On a drill rig, a hand-swung mast is held at four angles by a 12 mm spring-loaded pin that drops into holes in a fixed 10 mm sector plate. Between the holes the pin drags across the surface, and this part takes that rubbing so the sector doesn't. From the mast's pivot, the holes lie at a radius of 195 mm, 7.3 and 16.6 degrees each side of vertical. The pin's 30 mm boss passes 6 mm in front of the sector. A stop ends the mast's swing within 0.3 degrees past the outer holes. Four M6 threads in the sector wait at 82 mm each side, 196 up, and 76 mm each side, 176 up. It works in rain and grit, and 60 are needed yearly.

Worn steel should come off with a spanner, so this is a separate 4 mm S355 strip, laser-cut and bolted on. It fills 4 of the 6 mm in front of the sector and leaves the passing boss 2 mm.

The strip follows the pin's arc. At the middle it is about 48 mm deep, from 176 to 224 mm above the pivot, while the pin's track covers only 189 to 201 mm, so the pin never meets an edge. The four latch holes are 12.8 mm: 0.8 mm of play lets a muddy pin drop in by itself.

The M6 bolts sit at the ends, beyond the last latch holes. The nearest is 23 mm from the latch position, which leaves about 2 mm between its head and the 30 mm boss. The head is 4 mm high, so the boss couldn't pass over it; with the mast swung on to its stop, a little over 1 mm is left.

The model, in CadQuery:

```python
"""Sector strip, drawn flat: the origin is the mast's pivot, y points up the sector and z out of it."""

import math
import cadquery as cq

SIDES = (1, -1)
CLEAR = {3: 3.4, 4: 4.5, 6: 6.6, 8: 9, 10: 11, 12: 13.5, 16: 17.5}  # clearance holes for metric screws, by thread size
OUTER_ANGLE = 16.6
INNER_ANGLE = 7.3
LATCH_R = 195
LATCH_D = 12
STRIP_T, STRIP_BOLTS = 4, [(s * x, z) for s in SIDES for x, z in ((82, 196), (76, 176))]


def polar(r, angle):
    return r * math.cos(math.radians(angle)), r * math.sin(math.radians(angle))


LATCH_HOLES = [polar(LATCH_R, 90 + s * a) for a in (OUTER_ANGLE, INNER_ANGLE) for s in SIDES]

result = (
    cq.Workplane("XY")
    .polyline([(0, 186), (82, 156), (98, 202), (0, 236), (-98, 202), (-82, 156)])
    .close()
    .extrude(STRIP_T)
    .edges("|Z and (<X or >X)")
    .fillet(8)
    .edges("|Z and <Y")
    .fillet(4)
    .edges("|Z and >Y")
    .fillet(200)
    .edges(cq.selectors.NearestToPointSelector((0, 186, STRIP_T / 2)))
    .fillet(150)
    .faces(">Z")
    .workplane(origin=(0, 0, 0))
    .pushPoints(LATCH_HOLES)
    .hole(LATCH_D + 0.8)
    .pushPoints(STRIP_BOLTS)
    .hole(CLEAR[6])
)
```
